- Closes a 224 g drone battery, hangs it under the craft and releases it by thumb.
- Datum: ground under the craft's centre; y aft, z up.
- Case rim: z = 22.1, 41 wide, y = -77.5 to 87; screws from below at (±5, -72), (±9, 80).
- Cells: 18.4 mm across, axes x = ±9.4, z = 12.6.
- Protection board: top edge z = 19.4, at y = 74.5.
- Rail: flange 20 wide, z = 23.9 to 26.1; neck 15 wide; y = -60 to 50. The battery slides forward onto it.
- Craft's plate: underside z = 29, tail edge y = 89.5; a 9 mm square slot ends at y = 86.
- Foam pads, 10 x 20 x 1.5, go under the rail at y = -36 and 24.
- Lead: two 2.3 mm cores leave aft at z = 8.5 and climb to a plug at z = 46.
- Landing: 96 N down from the rail.
- Guard rings end at y = 104.3. 150 yearly.

Hanging, stopping and releasing are all on this piece, so I print it whole in PA12 powder. The sprung latch and undercut hooks then need no supports or mould slides.

Two hooks 100 mm long run round the rail's flange with 0.3 mm play at the sides, and their mouth flares by 0.8 mm. Saddles under the 1.2 mm top pass the landing load to the cells. Shallow seats locate the foam.

The latch leaf is 39 mm long and tapers from 2.6 to 1.5 mm. Pressed 3 mm, a straight leaf of that root strains 3 x 2.6 x 3 / (2 x 39²) = 0.8%. Its barb rises into the plate's slot. Fences on both sides guard the leaf and stop against the plate's tail, so the barb doesn't set the forward position.

Forks hold the protection board, ribs squeeze the lead's cores, and a clip outside keeps the lead beside the latch.

The model, in CadQuery:

```python
"""Battery lid."""

import math
import cadquery as cq

GAP = 0.3  # between printed pieces
PLATE_Z = 29
FLOOR_T = 1.5
FLOOR_Z = PLATE_Z + FLOOR_T
PLATE_TAIL = 89.5
CATCH_Y = 86
PILOT_LARGE = 1.7
PACK_Y = 6  # the cells' middle, set aft to balance the craft
FOOT_H = 2.2
PACK = [(10, -77.5), (20.5, -66), (20.5, PACK_Y + 66), (9, PACK_Y + 81)]  # half the battery's outline
PACK_WALL = 1.2
CELL_D = 18.4
CELL_X = 9.4
CELL_Z = FOOT_H + PACK_WALL + CELL_D / 2
CELL_BAY = 18.7
LID_Z = FOOT_H + PACK_WALL + CELL_BAY
LID_TOP = LID_Z + PACK_WALL
CRADLES, CRADLE_T, CRADLE_H = (-55, -12, 12, 55), 2, 5.6
PACK_SCREWS, PACK_BOSS_Z = [(s * x, y) for x, y in ((5, PACK[0][1] + 5.5), (9, PACK[-1][1] - 7)) for s in (1, -1)], 14
GUARD_BOARD, GUARD_BOARD_Y = (30, 1, 16), PACK_Y + 68.5  # the cells' protection board
BOARD_TOP, FORK_X, FORK_L = FOOT_H + PACK_WALL + GUARD_BOARD[2], 3.5, 2
RAIL_Y, RAIL_NECK, RAIL_FLANGE, RAIL_LIP, RAIL_PLAY = (-60, 50), 7.5, 10, 2.2, 0.6
RAIL_Z = LID_TOP + RAIL_PLAY
LEAD_IN = 8
HOOK_FLARE = 0.8
HOOK_Y, HOOK_T = (-58, 42), 1.6
FOAM, FOAM_SEAT, FOAM_Y = (10, 20, 1.5), 0.4, (-36, 24)
XT30_PITCH = 5
LEAD_D = 2.3
LEAD_Z = 8.5
LEAD_BEND_R = 7
LEAD_ASIDE = 13
LEAD_Y = PACK[-1][1] + LEAD_BEND_R
CLIP_H, CLIP_WALL, CLIP_MOUTH = 3.5, 1.2, 1.7
GRIP_W, GRIP_SQUEEZE, GRIP_SPINE, GRIP_RIBS = 10, 0.5, 1.6, (2.2, 4.4, 6.6)
LATCH_ROOT, LATCH_END, LATCH_W, LATCH_T, LATCH_TIP_T, LATCH_TOP = 58, 97, 11, 2.6, 1.5, PLATE_Z - 1
BARB, BARB_W, BARB_L, CATCH_PLAY, FENCE_T, FENCE_GAP = 1.5, 5.2, 6, 0.6, 2.4, 0.6


def both_sides(half):
    """A closed outline, symmetric about its first coordinate's zero, from one half of it."""
    return [*half, *[(-a, b) for a, b in reversed(half) if a]]


def pack_outline(inset=0):
    corners = [cq.Vector(x, y, 0) for x, y in both_sides(PACK)]
    face = cq.Face.makeFromWires(cq.Wire.makePolygon(corners, close=True))
    plan = cq.Workplane("XY").add(face.fillet2D(3, face.Vertices()).outerWire()).toPending()
    return plan.offset2D(-inset) if inset else plan


def cradles(width, z):
    """Ribs across the pack from that height up, hollowed to the cells."""
    ribs = (
        cq.Workplane("XY", origin=(0, PACK_Y, z))
        .pushPoints([(0, y) for y in CRADLES])
        .rect(width, CRADLE_T)
        .extrude(CRADLE_H)
    )
    cells = (
        cq.Workplane("XZ", origin=(0, PACK_Y, CELL_Z))
        .pushPoints([(CELL_X, 0), (-CELL_X, 0)])
        .circle(CELL_BAY / 2)
        .extrude(70, both=True)
    )
    return ribs.cut(cells)


LEAD_GRIP = (0, PACK[-1][1] - PACK_WALL / 2, LEAD_Z)


def grip_jaw(height):
    """One jaw of the lead's grip, from the lead's axis up to that height, or down to it: three grooved ribs on a spine."""
    way = math.copysign(1, height)
    start = way * GAP / 2
    ribs = (
        cq.Workplane("XY", origin=(0, 0, start))
        .pushPoints([(0, -y) for y in GRIP_RIBS])
        .rect(GRIP_W, PACK_WALL)
        .extrude(height - start)
    )
    spine = (
        cq.Workplane("XY", origin=(0, -GRIP_RIBS[-1] / 2, start))
        .rect(GRIP_SPINE, GRIP_RIBS[-1])
        .extrude(height - start)
    )
    cores = (
        cq.Workplane("XZ", origin=(0, 0, -way * GRIP_SQUEEZE / 2))
        .rarray(XT30_PITCH, 1, 2, 1)
        .circle(LEAD_D / 2)
        .extrude(1.5 * GRIP_RIBS[-1], both=True)
    )
    return ribs.union(spine).cut(cores).translate(LEAD_GRIP)


def hook_slot(flare):
    """The way between the hooks, in which the rail runs."""
    flange, neck, lip = RAIL_FLANGE + GAP + flare, RAIL_NECK + GAP + flare, RAIL_Z + RAIL_LIP + flare
    return both_sides([(flange, LID_TOP), (flange, lip), (neck, lip), (neck, PLATE_Z)])


hook_x, hook_z, catch = RAIL_FLANGE + GAP + HOOK_T, RAIL_Z + RAIL_LIP + HOOK_T, CATCH_Y - CATCH_PLAY
block, fence, saddles = RAIL_Y[1] + 2, LATCH_W / 2 + FENCE_GAP, cradles(3 * CELL_X, LID_Z + PACK_WALL / 2 - CRADLE_H)
jaw, clip_end, clip_back = grip_jaw(LID_Z - LEAD_Z), LEAD_ASIDE + (XT30_PITCH + LEAD_D) / 2 + CLIP_WALL, LEAD_Y + LEAD_D / 2 + 0.8

lid = pack_outline().extrude(PACK_WALL).translate((0, 0, LID_Z)).faces(">Z").edges().chamfer(0.4)
rim = pack_outline(PACK_WALL + GAP).extrude(1.5).cut(pack_outline(PACK_WALL + GAP + 1).extrude(1.5))
lid = lid.union(rim.translate((0, 0, LID_Z - 1.5)))
lid = lid.union(saddles)  # they pass a landing's load from the rail to the cells' cradles

bosses = cq.Workplane("XY", origin=(0, 0, PACK_BOSS_Z)).pushPoints(PACK_SCREWS).circle(2.5).extrude(LID_Z - PACK_BOSS_Z)
pilots = cq.Workplane("XY", origin=(0, 0, PACK_BOSS_Z)).pushPoints(PACK_SCREWS).circle(PILOT_LARGE / 2).extrude(LID_Z - PACK_BOSS_Z)
lid = lid.union(bosses).cut(pilots)

# two forks hold the protection board's upper edge, and keep it down in its slots
slot = GUARD_BOARD[1] / 2 + 0.2
fork = both_sides([(slot, GAP), (slot, 0.6 - FORK_L), (slot + 0.4, -FORK_L), (slot + 1.4, -FORK_L), (slot + 1.4, LID_Z - BOARD_TOP)])
for s in (1, -1):
    lid = lid.union(
        cq.Workplane("YZ", origin=(s * FORK_X, GUARD_BOARD_Y, BOARD_TOP)).polyline(fork).close().extrude(1, both=True)
    )

lid = lid.union(jaw)
grip_wall = (
    cq.Workplane("XY", origin=(0, LEAD_GRIP[1], LEAD_Z + GAP / 2))
    .rect(GRIP_W, PACK_WALL)
    .extrude(LID_Z - LEAD_Z - GAP / 2)
)
grip_holes = (
    cq.Workplane("XZ", origin=LEAD_GRIP)
    .rarray(XT30_PITCH, 1, 2, 1)
    .circle(LEAD_D / 2 + 0.1)
    .extrude(PACK_WALL, both=True)
)
lid = lid.union(grip_wall).cut(grip_holes)

# two unbroken hooks that hang on the rail's flanges, with a flared mouth, and the foam's seats between them
hook_l = HOOK_Y[1] - HOOK_Y[0]
hooks = (
    cq.Workplane("XZ", origin=(0, HOOK_Y[1], 0))
    .polyline(both_sides([(hook_x + 1, LID_TOP), (hook_x, hook_z)]))
    .close()
    .extrude(hook_l)
    .cut(cq.Workplane("XZ", origin=(0, HOOK_Y[1], 0)).polyline(hook_slot(0)).close().extrude(hook_l))
)
mouth = cq.Solid.makeLoft(
    [
        cq.Wire.makePolygon([cq.Vector(x, y, z) for x, z in hook_slot(flare)], close=True)
        for y, flare in ((HOOK_Y[0], HOOK_FLARE), (HOOK_Y[0] + LEAD_IN / 2, 0))
    ],
    True,
)
foam_seats = (
    cq.Workplane("XY", origin=(0, 0, LID_TOP))
    .pushPoints([(0, y) for y in FOAM_Y])
    .rect(FOAM[0] + 2 * GAP, FOAM[1] + 2 * GAP)
    .extrude(-FOAM_SEAT)
)
lid = lid.union(hooks).cut(cq.Workplane(obj=mouth)).cut(foam_seats)

# the latch's root, and two fences that guard it and stop the pack against the base plate's tail
nose = [(block, LID_TOP), (block, LATCH_TOP - 2), (block + 4, LATCH_TOP)]
lid = lid.union(
    cq.Workplane("YZ")
    .polyline([*nose, (LATCH_ROOT, LATCH_TOP), (LATCH_ROOT, LID_TOP)])
    .close()
    .extrude(fence, both=True)
)
fence_side = [
    *nose, (PLATE_TAIL, LATCH_TOP), (PLATE_TAIL, FLOOR_Z + 0.5), (PLATE_TAIL + 2, FLOOR_Z + 0.5), (PLATE_TAIL + 3.5, LATCH_TOP - 1),
    (PACK[-1][1], LID_Z), (PACK[-1][1] - 4, LID_Z), (PACK[-1][1] - 4, LID_TOP),
]
for x in (fence, -fence - FENCE_T):
    lid = lid.union(cq.Workplane("YZ", origin=(x, 0, 0)).polyline(fence_side).close().extrude(FENCE_T))

# a clip on the left fence, which the lead's two soft cores are pressed into from behind
clip = (
    cq.Workplane("XY", origin=(0, 0, LATCH_TOP))
    .polyline([
        (fence, PACK[-1][1] - 3), (fence + FENCE_T, PACK[-1][1] - 3), (clip_end, LEAD_Y - 3), (clip_end, clip_back), (fence, clip_back),
    ])
    .close()
    .extrude(-CLIP_H)
    .edges("|Z and >X")
    .fillet(0.6)
)
clip_mouth = both_sides([(CLIP_MOUTH / 2, 0), (CLIP_MOUTH / 2, LEAD_D / 2), (LEAD_D / 2, clip_back - LEAD_Y)])
for x in (LEAD_ASIDE - XT30_PITCH / 2, LEAD_ASIDE + XT30_PITCH / 2):
    core = (x, LEAD_Y, LATCH_TOP)
    clip = clip.cut(cq.Workplane("XY", origin=core).circle(LEAD_D / 2 + 0.1).extrude(-CLIP_H))
    clip = clip.cut(cq.Workplane("XY", origin=core).polyline(clip_mouth).close().extrude(-CLIP_H))
lid = lid.union(clip)

# the latch: a tapered leaf with a thumb tab and a ramped barb
leaf = (
    cq.Workplane("YZ")
    .polyline([
        (LATCH_ROOT, LATCH_TOP - LATCH_T), (LATCH_END, LATCH_TOP - LATCH_TIP_T), (LATCH_END, LATCH_TOP + 4.5),
        (LATCH_END - 3, LATCH_TOP + 4.5), (LATCH_END - 4, LATCH_TOP), (LATCH_ROOT, LATCH_TOP),
    ])
    .close()
    .extrude(LATCH_W / 2, both=True)
)
barb = (
    cq.Workplane("YZ")
    .polyline([(catch, LATCH_TOP), (catch, PLATE_Z + BARB), (catch - 0.8, PLATE_Z + BARB), (catch - BARB_L, LATCH_TOP)])
    .close()
    .extrude(BARB_W / 2, both=True)
)
result = lid.union(leaf).union(barb)
```
